The release spring of a plug-in power supply ends in a bare steel tongue that a thumb has to push sideways with up to 25 N, often by feel. The tongue is 1 mm thick and 14 wide, with two 1.6 mm holes 7 apart; its end lies 8.75 in front of their midpoint, and from 8.25 behind it the strip is 15 wide. From the tongue's mid-plane there are 4.9 mm of room on the thumb's side, up to the neighbouring module's space, and 2.1 on the other, where a mains plug sits. Flame-retardant to V0, 60,000 a year.

The pad is PC-ABS V0 moulded over the tongue, so there is nothing to glue or clip. Plastic fills the two holes and locks it against being pulled off.

It is 4 mm thick: 1.5 on each side of the steel, for even walls and even cooling. That leaves only 0.1 to the plug, so the two may touch; the plug then presses the spring towards its latched side, not open. At 20.5 x 16.8 it covers the tongue's end by 1.5 and its sides by 1.4, so the thumb presses on no sheared edge.

Both halves taper by 2° from the mid-plane, where the mould parts. The outer corners are rounded to 1.5 and the face's edges to 0.4. Eighty pips, 0.2 high at a pitch of 1.8, give the thumb grip on the outer face only. They are small cones that release in the direction of opening.

The model, in FreeCAD:

```python
"""Thumb pad."""

import FreeCAD as App
import Part
from FreeCAD import Vector
from math import cos, radians, tan

LEAF_T, LEAF_WIDTH = 1.0, 15
TONGUE_WIDTH = 14
PAD, PIPS, PIP_PITCH = (20.5, 16.8, 4), (10, 8), 1.8
DRAFT = 2


def make_latch_end():
    """The end of the leaf spring that sits in the pad; z = 0 is its middle."""
    rear, shoulder, tip = -PAD[0] / 2 - 1, -PAD[0] / 2 + 2, PAD[0] / 2 - 1.5
    z = -LEAF_T / 2
    up = Vector(0, 0, 1)
    half = Part.Wire([
        Part.makeLine(Vector(tip, 0, z), Vector(tip, TONGUE_WIDTH / 2 - 0.8, z)),
        Part.makeCircle(0.8, Vector(tip - 0.8, TONGUE_WIDTH / 2 - 0.8, z), up, 0, 90),
        Part.makeLine(Vector(tip - 0.8, TONGUE_WIDTH / 2, z), Vector(shoulder, LEAF_WIDTH / 2 - 0.5, z)),
        Part.makeCircle(0.5, Vector(shoulder - 0.5, LEAF_WIDTH / 2 - 0.5, z), up, 0, 90),
        Part.makeLine(Vector(shoulder - 0.5, LEAF_WIDTH / 2, z), Vector(rear, LEAF_WIDTH / 2, z)),
        Part.makeLine(Vector(rear, LEAF_WIDTH / 2, z), Vector(rear, 0, z)),
        Part.makeLine(Vector(rear, 0, z), Vector(tip, 0, z)),
    ])
    leaf = Part.Face(half).extrude(Vector(0, 0, LEAF_T))
    leaf = leaf.fuse(leaf.mirror(Vector(0, 0, 0), Vector(0, 1, 0))).removeSplitter()
    # key the pad
    keys = [Part.makeCylinder(0.8, 2 * LEAF_T, Vector(x, 0, -LEAF_T)) for x in (-3.5, 3.5)]
    return leaf.cut(keys)


def pad_outline(inset, z):
    """The pad's rounded outline at height z, moved inwards by inset."""
    x, y = PAD[0] / 2, PAD[1] / 2
    corners = [
        (x - 1.5, y - 1.5, 1.5, 0),
        (-x + 0.6, y - 0.6, 0.6, 90),
        (-x + 0.6, -y + 0.6, 0.6, 180),
        (x - 1.5, -y + 1.5, 1.5, 270),
    ]
    arcs = [
        Part.makeCircle(r - inset, Vector(cx, cy, z), Vector(0, 0, 1), start, start + 90)
        for cx, cy, r, start in corners
    ]
    edges = []
    for arc, following in zip(arcs, arcs[1:] + arcs[:1]):
        edges += [arc, Part.makeLine(arc.Vertexes[-1].Point, following.Vertexes[0].Point)]
    return Part.Wire(edges)


def pad_blank():
    """The thumb pad before the latch takes its room; its face looks along +z."""
    height = PAD[2] / 2 / cos(radians(DRAFT))
    inset = height * tan(radians(DRAFT))
    half = Part.makeLoft([pad_outline(0, 0), pad_outline(inset, height)], True, True)
    rim = [e for e in half.Edges if e.BoundBox.ZMin > height - 0.01]
    half = half.makeFillet(0.4, rim)
    pad = half.fuse(half.mirror(Vector(0, 0, 0), Vector(0, 0, 1)))
    pips = [
        Part.makeCone(
            0.35,
            0.15,
            0.2,
            Vector(
                (i - (PIPS[0] - 1) / 2) * PIP_PITCH,
                (j - (PIPS[1] - 1) / 2) * PIP_PITCH,
                PAD[2] / 2,
            ),
        )
        for i in range(PIPS[0])
        for j in range(PIPS[1])
    ]
    return pad.multiFuse(pips)


result = pad_blank().cut(make_latch_end())
Part.show(result)
```
